The caster plugs into the chair by this piece and turns about it. Heights in mm from the socket's mouth, up positive.

Above: socket, 11 bore, for 22 stems, lead-in 12 x 2.5; a soft grip band from 13.4 to 19.7, bore 7.8 with a 9.2 lip in its lowest 1 mm; two split rings, 11.2 across, of 1.4 cord, at 7.5 and 12.5.

Below, in the turning body: dust cap, bore 13.1, from -4.5 to -2.5, opened to 15.1 in its top 0.3; washer 10.5 x 20, top at -4.5, which takes the weight; thrust bearing, bore 10, -15.5 to -6.5; bushes of bore 10, -25.5 to -15.5, and bore 8, -38 to -30; then a 0.5 shim and a DIN 471 8 circlip, with 0.3 of play.

Load 500 N, 30 mm off the axis, and 2 kN for a moment. It shows and mustn't rust. 100,000 a year.

Weight comes down through the socket's mouth, so a 14.5 x 2.5 mm collar carries it, and a 12.5 mm step below passes it to the washer. The moment is 500 N x 30 mm = 15 Nm. In the upper journal that gives 15,000 / 97 mm³ = 155 MPa, and 620 MPa at 2 kN. That calls for boron steel, hardened and tempered to just under 1,000 MPa, so that plating needs no bake.

At 100,000 a year it is cold-headed with collar and journals, and only the grooves and neck are turned. The journals are ground to 9.97 and 7.97 mm, which leaves room for the chrome inside the bushes.

The shank is 10.9 mm, clear of the socket; a short cone from 11.9 mm centres it in the mouth. The ring grooves have half-round roots, because the stem bends there. The band sits in a 7.8 mm neck under a 10.1 mm tip, which keeps it from being stripped off as the stem is pulled out.

The part in CadQuery (millimetres):

```python
"""Stem. z = 0 is the collar's underside, level with the top of the turning body's barrel and 2.5 below the socket's mouth; the shank's own heights count from the mouth."""

import cadquery as cq

BARREL_TOP = 37
SPIGOT_D, SPIGOT_H = 12.5, 2  # the stem stands on the washer over the swivel bearing
JOURNAL_Z = 1.5
STEM_D, STEM_H = 10.9, 22  # plated, it is still clear of the socket: only band and rings grip
COLLAR_D, COLLAR_H = 14.5, 2.5
CONE_D, CONE_H = 11.9, 2.5  # it enters the lead-in of the socket's mouth
GROOVE_D, GROOVE_Z, GROOVE_W = 8.1, (6.5, 11.5), 2
LAND_D, NECK_D, NECK_Z = 9.2, 7.8, (14.3, 19.8)  # the band lies in the neck, and its lip covers the land over the upper groove
TIP_D, TIP_RIM_Z, TIP_FLAT_D = 10.1, 20.4, 5
STEM_EDGE = 0.3
PIVOT_D, PIVOT_L, PIVOT_LEAD = (9.97, 7.97), 38.5, 0.5  # the journals are ground so; with their chrome they are 9.98 and 7.98, f7 in the bushes
PIVOT_STEP = (24, 27)  # the cone between them, under the collar
CLIP_D = 7.6
CLIP_SLOT = 0.9
CLIP_PLAY = 0.3  # takes up the scatter of the barrel's shoulders
SHIM_T = 0.5
CLIP_SEAT = BARREL_TOP - JOURNAL_Z + SHIM_T + CLIP_PLAY  # collar's underside to the circlip

r, neck, land, e, upper, lower = STEM_D / 2, NECK_D / 2, LAND_D / 2, STEM_EDGE, PIVOT_D[0] / 2, PIVOT_D[1] / 2
low, high = GROOVE_Z
pivot = [(0, -PIVOT_L), (lower - PIVOT_LEAD, -PIVOT_L), (lower, PIVOT_LEAD - PIVOT_L),
         (lower, -CLIP_SEAT - CLIP_SLOT), (CLIP_D / 2, -CLIP_SEAT - CLIP_SLOT), (CLIP_D / 2, -CLIP_SEAT), (lower, -CLIP_SEAT),
         (lower, -PIVOT_STEP[1]), (upper, -PIVOT_STEP[0]), (upper, -SPIGOT_H), (SPIGOT_D / 2, -SPIGOT_H), (SPIGOT_D / 2, 0), (COLLAR_D / 2, 0)]
shank = [(COLLAR_D / 2, -e), (COLLAR_D / 2 - e, 0), (CONE_D / 2, 0), (r, CONE_H),
         (r, low - e), (r - e, low), (r - e, low + GROOVE_W), (r, low + GROOVE_W + e),
         (r, high - e), (r - e, high), (r - e, high + GROOVE_W / 2), (land, high + GROOVE_W / 2),
         (land, NECK_Z[0]), (neck, NECK_Z[0]), (neck, NECK_Z[1]),
         (TIP_D / 2 - e, NECK_Z[1]), (TIP_D / 2, NECK_Z[1] + e), (TIP_D / 2, TIP_RIM_Z), (TIP_FLAT_D / 2, STEM_H), (0, STEM_H)]
roots = [(upper, -SPIGOT_H), (SPIGOT_D / 2, 0)]

grooves = (
    cq.Workplane("XZ")
    .pushPoints([(GROOVE_D / 2 + GROOVE_W, COLLAR_H + z + GROOVE_W / 2) for z in GROOVE_Z])
    .slot2D(2 * GROOVE_W, GROOVE_W)
    .revolve(360, (0, 0), (0, 1))
)
stem = (
    cq.Workplane("XZ")
    .polyline(pivot + [(x, COLLAR_H + z) for x, z in shank])
    .close()
    .revolve(360, (0, 0), (0, 1))
    .edges("%CIRCLE")
    .filter(lambda edge: any(abs(edge.radius() - x) + abs(edge.Center().z - z) < 1e-3 for x, z in roots))
    .fillet(e)
    .cut(grooves)
)

result = stem
```
